A measuring strut telescopes: an anodised aluminium rod of Ø45 slides in and out of a guide at the tube's mouth, up to 650 mm each way from the middle. The rod is drawn tube and may stray by 0.2 mm. We need the running surface between the two.

The guide is aluminium. Its seat is Ø50 and 30.2 long, with a step of Ø46 at the inner end. At the outer end, where the piece goes in, stands a lip of Ø48.8, 2 mm long, its mouth chamfered by 1 mm to Ø50.8. Side forces are small, and a little side play does no harm to the length that is read. The hall can be anywhere from 0 to 40 °C. It should run dry and not scratch the anodising. 18 a year.

Acetal runs dry on anodised aluminium, is soft enough not to scratch it, and gives enough to be pushed in past the lip. Bore and outside are turned in one chucking, so they share an axis.

The bore is Ø45.5. That leaves 0.5 mm of play for a rod that strays by 0.2, and for the little that the bore closes when the bush is pressed in.

The outside is Ø50.1, a 0.1 mm press in the seat. From 20 down to 0 °C acetal shrinks about 0.09 mm more than the aluminium over this diameter, so the press alone can't be trusted. The lip does the keeping. To pass it the bush must squeeze by 1.3 mm, or 2.6%, which a wall of 2.3 mm allows.

It is 30 long, 0.2 short of the seat, so that it can spring out fully behind the lip. The bore has 1 mm lead-ins for the rod.

The model, in CadQuery:

```python
"""Strut bush."""

import cadquery as cq

BREAK = 0.3

STRUT_ROD_D = 45
STRUT_BUSH_SEAT = 50
STRUT_BUSH_L, STRUT_PLAY = 30, 0.5  # drawn and anodised tube strays by 0.2; side play doesn't enter the length that is read

result = (
    cq.Workplane("XY")
    .circle((STRUT_BUSH_SEAT + 0.1) / 2)
    .circle((STRUT_ROD_D + STRUT_PLAY) / 2)
    .extrude(STRUT_BUSH_L)
    .edges(cq.selectors.RadiusNthSelector(-1))
    .chamfer(BREAK)
    .edges(cq.selectors.RadiusNthSelector(0))
    .chamfer(1)
)
```
